- Job: join a two-finger gripper to a robot's tool face. One per robot, 500 a year.
- Datum: centre of the tool face, z toward the robot.
- Tool face to ISO 9409-1-50-4-M6: recess 31.5 H7, 6 mm deep; four M6 threads, 8.4 mm deep, on a 50 mm circle at 45°; a 6 mm dowel at x = 25 stands out 6 mm.
- The robot's flange widens to 92 mm across, 7 mm behind the face, and the wrist behind it to 94 mm.
- Gripper: flat top of 120 × 54 mm, centred on the axis, with four M4 threads, 10 mm deep, at x = ±54, y = ±20.
- Load: 5 kg held 150 mm from the tool face, plus the 1.2 kg gripper; 54 Nm about the axis if the gripper catches on something.
- Workshop air, some splashes.

The gripper's threads lie far outside the robot's bolt circle, so a flat plate can carry both patterns with screws from opposite sides. I mill it from 6061 flat bar in two set-ups and paint it; 500 simple plates don't justify a casting. The boss, the 63 mm seat round it, the underside, the holes and the screw heads' seats are masked: a coat of 0.05 mm would bring the boss to 31.56 mm, too big for the 31.5 mm recess.

The outline follows the gripper, 120 × 54 mm. At 10 mm thick, the M6 heads sink 6.4 mm into the underside, which keeps them 0.4 mm below the gripper's face and leaves 3.6 mm under each head. M6 × 10 screws then enter the robot by 6.4 mm. The M4 screws go in from the robot's side, 57.6 mm from the axis, so their 7 mm heads clear the 94 mm wrist by about 7 mm.

A boss of 31.46 mm, 4 mm high, centres the plate, and a 6.1 mm hole takes the dowel. At 54 Nm each M6 screw would see 54 / (4 × 0.025) = 540 N, even without the dowel's help.

The model, in build123d:

```python
"""Adapter. Joins the gripper to the ISO 9409-1-50-4-M6 face."""

from build123d import *

CORNER_TURN = 45
SLIP = 0.04
LEAD_IN = 0.5
ISO_RECESS = (31.5, 6)
ISO_CIRCLE = 50
ISO_DOWEL = 6
GRIPPER = (120, 54, 78)
GRIPPER_CORNER = 4
ADAPTER = 10
GRIPPER_SCREWS = (108, 40)
THREADS = {2.5: (0.45, 2.9, 4.5, 2), 3: (0.5, 3.4, 5.5, 2.5), 4: (0.7, 4.5, 7, 3), 5: (0.8, 5.5, 8.5, 4), 6: (1, 6.6, 10, 5)}
DOWN = (Align.CENTER, Align.CENTER, Align.MAX)
FLIP = Rot(180, 0, 0)


def clearance(d):
    return THREADS[d][1]


def counterbore(d):
    return THREADS[d][2] + 1


def circle(dia, count, z=0, turn=0):
    """Places on a bolt circle."""
    return [Rot(0, 0, turn + 360 * k / count) * Pos(dia / 2, 0, z) for k in range(count)]


def chamfered(profile):
    """Corners (diameter, z) or (diameter, z, chamfer) as plain (radius, z) points."""
    corners, points = [Vector(p[0] / 2, p[1]) for p in profile], []
    for k, (p, here) in enumerate(zip(profile, corners)):
        neighbours = (corners[k - 1], corners[(k + 1) % len(corners)])
        points += [here + (other - here).normalized() * p[2] for other in neighbours] if len(p) > 2 else [here]
    return [(p.X, p.Y) for p in points]


def section(profile):
    """The half section of a round piece."""
    with BuildSketch(Plane.XZ) as half:
        Polygon(*chamfered(profile), align=None)
    return half.sketch


def bore(places, dia, depth):
    """Cuts a hole below each place."""
    with Locations(*places):
        Cylinder(dia / 2, depth, align=DOWN, mode=Mode.SUBTRACT)


def flipped(places):
    return [place * FLIP for place in places]


TOOL_SCREW, TOOL_SINK = (6, 10), 6.4


def iso_holes(z):
    return circle(ISO_CIRCLE, 4, z, CORNER_TURN)


def gripper_holes(z):
    return [Pos(x * GRIPPER_SCREWS[0] / 2, y * GRIPPER_SCREWS[1] / 2, z) for x in (-1, 1) for y in (-1, 1)]


with BuildPart() as piece:
    with BuildSketch():
        RectangleRounded(*GRIPPER[:2], GRIPPER_CORNER)
    extrude(amount=-ADAPTER)
    revolve(section([(0, 0), (ISO_RECESS[0] - SLIP, 0), (ISO_RECESS[0] - SLIP, 4, LEAD_IN), (0, 4)]), Axis.Z)
    bore(iso_holes(0), clearance(TOOL_SCREW[0]), ADAPTER)
    bore(flipped(iso_holes(-ADAPTER)), counterbore(TOOL_SCREW[0]), TOOL_SINK)
    bore(circle(ISO_CIRCLE, 1), ISO_DOWEL + 0.1, ADAPTER)
    bore(gripper_holes(0), clearance(4), ADAPTER)

result = piece.part
```
